- Closes the rear of a tilting antenna box, 31 mm deep, and ties its two side walls together.
- Measured from the plate's centre, the antenna's screws in the front face are at 0 and ±35 mm on the upright centre line (1/4 in), and at ±29 mm across by ±22.25 mm up (M4). The user must reach their nuts from behind with a driver or socket, with the box glued shut.
- The antenna's lead leaves to the rear, near the top or the bottom.
- Side walls: 3 mm thick, outer faces 89 mm apart, notches 12.9 mm long at ±32 mm.
- Cross spacers: 3 mm thick, 6.4 mm tabs at ±19 mm.
- Tilt servo: screwed to one side wall from outside. In the box its case begins 19.5 mm from the upright centre line, reaches from 9.9 mm below the plate's centre to 29.9 mm above it, and leaves 2.6 mm free behind the front plate.
- Room: 60 mm up and down from the centre.
- Light loads only; the antenna hangs on the front. Yearly need: 400.

The box is glued, so every antenna screw needs a straight way in from behind. The plate has a 15 mm hole behind each 1/4 in screw and a 12.7 mm hole behind each M4 screw, though the tilt servo blocks the way through one of these, the upper one on its side. There the plate misses the need, at one screw of seven, and no larger hole would mend it. An antenna on two M4 screws must take the lower pair. If the blocked place is wanted too, its screw is fitted first, with the box off its pivots and the servo unscrewed from its wall. It then needs a thin nut (ISO 4035 M4, 2.2 mm) in the 2.6 mm before the servo, and a screw that ends flush in it. The brief fixes both this screw's place and the servo's, so no form of the plate cures the miss. The lead engineer must choose whether to accept it with this way round, or to have the screw or the servo moved.

For the lead there is a slot of 38 × 10 mm near each end, centred 43 mm from the middle. Each slot runs into the outer 15 mm hole, so a lead can pass at either end. The cost is a strip only 3 mm wide at the top and bottom edges. It carries nothing, but it is the first thing to break in rough hands.

Laser-cut 3 mm plywood suits a flat plate with this many openings. It is 102 mm long, with an 83 mm body and four 12.7 mm fingers that reach through the side walls. Beside the M4 access holes 6 mm of wood remain, which ties the walls together.

The part in CadQuery (millimetres):

```python
"""Pod back."""

import cadquery as cq

T = 3
PLAY = 0.2  # of a tab in its slot
SLOT = T + PLAY
TAB, SHORT_TAB = 12.7, 6.4
BIG_HOLE = 12.7
ACCESS_D = 15  # lets a driver or socket through
POD_L = 102
POD_W = 89
FINGER_U = 32
POD_SPACER_U = 19
ANTENNA_PITCH = 35
ANTENNA_GRID = (58, 44.5)
LEAD_SLOT, LEAD_SLOT_U = (38, 10), 43  # for the antenna lead


def pod_plate():
    return (
        cq.Workplane("XY")
        .rect(POD_W - 2 * T, POD_L)
        .extrude(T)
        .pushPoints([(0, -FINGER_U), (0, FINGER_U)])
        .rect(POD_W, TAB)
        .extrude(T)
        .pushPoints([(0, -POD_SPACER_U), (0, POD_SPACER_U)])
        .rect(SHORT_TAB + PLAY, SLOT)
        .cutBlind(T)
    )


back = (
    pod_plate()
    .pushPoints([(0, -LEAD_SLOT_U), (0, LEAD_SLOT_U)])
    .rect(*LEAD_SLOT)
    .cutBlind(T)
    # A straight way for a driver or socket to each of the antenna's screws, but for the one behind which the tilt servo stands
    .pushPoints([(0, -ANTENNA_PITCH), (0, 0), (0, ANTENNA_PITCH)])
    .circle(ACCESS_D / 2)
    .cutBlind(T)
    .rarray(*ANTENNA_GRID, 2, 2)
    .circle(BIG_HOLE / 2)
    .cutBlind(T)
)

result = back
```
